- One sheet of a servo motor's active iron. The stack is 18 mm long and is also the motor's outer frame.
- Datum: shaft axis.
- Rotor: 40 mm across, eight poles, up to 4,500 rpm, so the field alternates at up to 300 Hz.
- Twelve coils, one to a tooth, wound in place by a needle that needs a 1.4 mm lane. Insulation up to 1.06 mm thick lines the slots and their mouths.
- Four M4 tie bolts at (34.5, 20.5) and quarter turns; a 4 mm spring dowel at (20.5, 34.5) must touch every sheet.
- Outside: 80 mm square at most. M6 mounting bolts with 10 mm heads stand on the diagonals at 45 mm radius, and they and their key must pass along the stack.
- 360,000 sheets a year.

At 300 Hz the iron has to be thin to keep its losses down. I take 0.5 mm M400-50A, 36 sheets to the stack, with a bonding varnish that insulates the sheets and joins them when baked. A progressive die suits 360,000 a year.

The 41 mm bore leaves 0.5 mm round the rotor. The teeth are 5.5 mm wide with parallel sides, so the iron's section stays the same along each coil, and they widen at the tips. The slot mouths are 3.5 mm: take off two linings of 1.06 mm and the needle keeps its 1.4 mm.

The slots end at 32 mm radius. Corner notches leave 52 mm flats and have a 6 mm inner radius, which clears the bolt heads; 7.3 mm of iron remains between slot and notch. Bolt holes are 4.3 mm for clearance, but the dowel hole is 4 mm, so the spring dowel presses on each sheet and earths it.

The model, in build123d:

```python
"""Stator lamination."""

import math
from build123d import *

FRAME = 80
FLAT = 52  # between two corner notches
NOTCH_R = 6
LOBE_R = 2.5
SHEET = 0.5
FINE_CLEAR = {3: 3.2, 4: 4.3}
TIE_AT = (34.5, 20.5)
DOWEL_AT = TIE_AT[::-1]
DOWEL_D = 4
SLOTS, BORE_D, TOOTH_W = 12, 41, 5.5
SLOT_TOP, SLOT_FLOOR, SLOT_MOUTH, SLOT_R = 22, 32, 3.5, 0.75
SLOT_ANGLE = 360 / SLOTS


def slope(degrees):
    return math.tan(math.radians(degrees))


def quartered(x, y):
    """A point and its three copies, a quarter turn apart."""
    return [(x, y), (-y, x), (-x, -y), (y, -x)]


TIES = quartered(*TIE_AT)


def frame_outline(inset=0):
    """The square of the frame, notched at the corners for the mounting bolts."""
    with BuildSketch() as outline:
        Rectangle(FRAME - 2 * inset, FLAT - 2 * inset)
        Rectangle(FLAT - 2 * inset, FRAME - 2 * inset)
        fillet(outline.vertices().sort_by_distance((0, 0, 0))[:4], NOTCH_R + inset)
        fillet(outline.vertices().sort_by_distance((0, 0, 0))[-8:], LOBE_R)
    return outline.sketch


def slot_outline():
    """One slot along X, between two parallel-sided teeth."""
    side = [(x, x * slope(SLOT_ANGLE / 2) - TOOTH_W / 2 / math.cos(math.radians(SLOT_ANGLE / 2))) for x in (SLOT_FLOOR, SLOT_TOP)]
    with BuildSketch() as slot:
        Polygon(*side, *[(x, -y) for x, y in side[::-1]], align=None)
        fillet(slot.vertices(), SLOT_R)
    return slot.sketch


def slot_mouth():
    with BuildSketch() as mouth:
        with Locations((SLOT_TOP, 0)):
            RectangleRounded(2 * SLOT_MOUTH, SLOT_MOUTH, SHEET)
    return mouth.sketch


def all_slots():
    with BuildSketch() as slots:
        with PolarLocations(0, SLOTS, SLOT_ANGLE / 2):
            add(slot_outline() + slot_mouth())
    return slots.sketch


def lamination_blank():
    with BuildSketch() as blank:
        add(frame_outline())
        with Locations(*TIES):
            Circle(FINE_CLEAR[4] / 2, mode=Mode.SUBTRACT)
        with Locations(DOWEL_AT):
            Circle(DOWEL_D / 2, mode=Mode.SUBTRACT)
    return blank.sketch


def toothed_section():
    with BuildSketch() as section:
        add(lamination_blank())
        Circle(BORE_D / 2, mode=Mode.SUBTRACT)
        add(all_slots(), mode=Mode.SUBTRACT)
    return section.sketch


with BuildPart() as lamination:
    extrude(toothed_section(), SHEET)

result = lamination.part
```
